A tote rack needs a rail along each long side that stops a sliding stack and gives people something to hold. Two posts carry it, 630 mm either side of the rack's middle. They are 40 mm square aluminium slot profile, with their tops level and an M8 thread 14 mm deep in the core. The rack is 1,300 mm long, and the rail shouldn't stick out past that, end caps of 4 mm included.

Assume 500 N at mid-length, sideways or downward, from a person leaning or a stack of totes pushing. Nothing should catch a sleeve or a tote on top. It is used indoors and handled daily; 400 a year.

The posts are 40 mm profile, so the same section gives flush joints and one stock for the rack. In 6063 it needs no paint, and its slots stay free for labels or hooks.

Is it stiff enough? 500 N in the middle of 1,260 mm gives 158 N m. The section modulus is about 4,800 mm³, so the stress is 33 MPa and the rail gives some 3 mm.

Sawn to 1,292 mm, it makes 1,300 with its caps. At each post a 9 mm hole runs straight down, opened to 14 mm through the slot's lips. The M8 screw's head sinks through and rests on the core, below the top face, so nothing catches. A 40 mm screw then reaches 12 mm into the post. Saw and drilling jig are all the equipment it needs.

CAD program (build123d, mm):

```python
"""Guard rail, about its middle: it lies along z, and its top faces +y."""

from functools import cache
from build123d import *

X, Y, Z = Vector(1, 0, 0), Vector(0, 1, 0), Vector(0, 0, 1)
CUT = Mode.SUBTRACT
BOTH = (-1, 1)  # left and right, or front and rear
CLEAR = {3: 3.4, 4: 4.5, 5: 5.5, 6: 6.6, 8: 9, 10: 11}  # ISO 273 clearance holes
BAR, CAP_T = 40, 4  # slot 8 profile
SLOT_MOUTH, SLOT_WIDE, LIP_T, CORE_HALF, CORE_FLAT, CORE_BORE = 8.2, 20.4, 3.5, 8, 13.4, 6.8
VOID, VOID_AT, BAR_R, TAP_DEEP, HEAD_HOLE = 6, 15, 3, 14, 14
RACK_X, RACK_Y, POST_Y, END_Y = 410, -30, 630, 610  # middle of the rack; posts and end members stand about it
RACK_Z, GUARD_Z, LEG_Z, TIE_Z = 440, 585, 48, 62  # undersides
LEG_Y = (-620, 315)
FOOT_STEM = 20
HITCH_Y = 340
HITCH_SPAN = 120
HITCH_BOLT_X = 35
STRUT_Y = sum(LEG_Y) / 2
CROSS_Y = (RACK_Y - END_Y, 0, RACK_Y + END_Y)
BEARER_Y = [y + s * (HITCH_SPAN + BAR) / 2 for y in (-HITCH_Y, HITCH_Y) for s in BOTH]  # one on each side of each hitch plate
MEMBER_Y = sorted((*CROSS_Y, *BEARER_Y))
RAIL_LONG = 2 * POST_Y + BAR - 2 * CAP_T
CROSS_LONG = 2 * RACK_X - BAR
TIE_LONG = LEG_Y[1] - LEG_Y[0] - BAR


def at(x=0, y=0, z=0, up=Z, right=None):
    """A place whose z points along up."""
    return Location(Plane((x, y, z), x_dir=right or (Y if abs(Vector(up).X) > 0.999 else X), z_dir=up))


def bore(places, d, depth):
    """Holes that sink from each place against its z."""
    with Locations(*places):
        Cylinder(d / 2, depth, align=(Align.CENTER, Align.CENTER, Align.MAX), mode=CUT)


def pair(value, middle=0):
    return middle - value, middle + value


def slot_outline():
    """One T-slot of the profile, from lip to lip."""
    under = BAR / 2 - LIP_T
    shoulder = CORE_HALF + (SLOT_WIDE - CORE_FLAT) / 2
    half = [(SLOT_MOUTH / 2, BAR / 2), (SLOT_MOUTH / 2, under), (SLOT_WIDE / 2, under), (SLOT_WIDE / 2, shoulder), (CORE_FLAT / 2, CORE_HALF)]
    return half + [(-x, y) for x, y in reversed(half)]


@cache
def profile_section():
    with BuildSketch(mode=Mode.PRIVATE) as section:
        RectangleRounded(BAR, BAR, BAR_R)
        with PolarLocations(0, 4):
            Polygon(*reversed(slot_outline()), align=None, mode=CUT)
        with GridLocations(2 * VOID_AT, 2 * VOID_AT, 2, 2):
            Rectangle(VOID, VOID, mode=CUT)
        Circle(CORE_BORE / 2, mode=CUT)
    return section.sketch


def profile(length, tapped, bolts):
    """A length of profile about its middle. bolts: (place along it, side that the head enters from)."""
    with BuildPart() as bar:
        extrude(profile_section(), length / 2, both=True)
        if tapped:
            bore([at(z=s * length / 2, up=s * Z) for s in BOTH], 8, tapped)
        for along, side in bolts:
            mouth = [at(*(side * BAR / 2 + Z * along), up=side)]
            bore(mouth, HEAD_HOLE, LIP_T + 1)
            bore(mouth, CLEAR[8], BAR)
    return bar.part


PROFILES = {
    "base rail": (RAIL_LONG, 0, [(RACK_Y - y, Y) for y in (*LEG_Y, STRUT_Y)] + [(y, -Y) for y in pair(POST_Y)] + [(RACK_Y - y, s * X) for y in MEMBER_Y for s in BOTH]),
    "guard rail": (RAIL_LONG, 0, [(y, Y) for y in pair(POST_Y)]),
    "cross member": (CROSS_LONG, TAP_DEEP, []),
    "bearer": (CROSS_LONG, TAP_DEEP, [(x, X) for x in pair(HITCH_BOLT_X)]),
    "post": (GUARD_Z - RACK_Z - BAR, TAP_DEEP, []),
    "leg": (RACK_Z - LEG_Z, FOOT_STEM + 3, [(TIE_Z + BAR / 2 - (RACK_Z + LEG_Z) / 2, Y)]),
    "strut": (RACK_Z - TIE_Z - BAR, TAP_DEEP, []),
    "tie rail": (TIE_LONG, TAP_DEEP, [(0, -Y)]),
}

result = profile(*PROFILES['guard rail'])
```
